Hinge pin for the lid of a pocket compass. The lid has two lugs, 26 mm over their outer faces and 4.5 mm thick. Between them sits the case's hinge barrel, 16.6 mm long. All the holes are 2.15 mm in diameter and in line.

- The lid turns on the pin through 180° and must never work loose.
- When the open lid is pushed against its stop, the pin carries 119 N across its axis, shared by the two lugs.
- Lugs and barrel are ABS, which cracks if it is driven apart or hammered hard.
- The compass needle turns about an axis 31 mm away and its ends come closer, so nothing magnetic.
- Rain and sweat; pocket wear, so no sharp ends.
- 200,000 pins a year.

Shear is mild: 119 N over two planes of 3.14 mm² is 19 MPa, so a 2 mm shank in brass is ample. Brass is also non-magnetic and doesn't rust.

The pin is a semi-tubular rivet, cold-headed from wire, which wastes no metal at this volume. The head is 3 mm across, 0.7 mm high and rounded. It holds only about 0.7 wire diameters of metal, so it forms easily.

The tail has a 1.3 mm bore. Its thin wall rolls out to a 3.2 mm flare with little force, which spares the plastic lug; a solid tail would need hammering. The bore runs only 1.2 mm into the 26 mm grip. It ends inside the far lug, 3.3 mm short of that lug's inner face, so the shear planes stay solid.

CAD program (FreeCAD, mm):

```python
"""Lid pin."""

import FreeCAD as App
import Part
from FreeCAD import Vector

HINGE_W = 26
PIN_D = 2
PIN_HEAD_D = 3
HEAD_H = 0.7
RIVET_BORE, RIVET_BORE_L, FLARE_D, FLARE_H = 1.3, 1.2, 3.2, 0.4


def headed_pin(length, head_d):
    """The head bears on z = 0 and the shank points to -z."""
    head = Part.makeCylinder(head_d / 2, HEAD_H)
    top = [e for e in head.Edges if e.CenterOfMass.z > HEAD_H - 0.01]
    head = head.makeFillet(HEAD_H - 0.2, top)
    shank = Part.makeCylinder(PIN_D / 2, length, Vector(0, 0, -length))
    return head.fuse(shank)


grip = HINGE_W
head_d = PIN_HEAD_D

rivet_end = Vector(0, 0, -grip - FLARE_H)
flare = Part.makeCylinder(FLARE_D / 2, FLARE_H, rivet_end)
bottom = [e for e in flare.Edges if e.CenterOfMass.z < rivet_end.z + 0.01]
flare = flare.makeFillet(FLARE_H - 0.1, bottom)
bore = Part.makeCylinder(RIVET_BORE / 2, FLARE_H + RIVET_BORE_L, rivet_end)

result = headed_pin(grip, head_d).fuse(flare).cut(bore).removeSplitter()
Part.show(result)
```
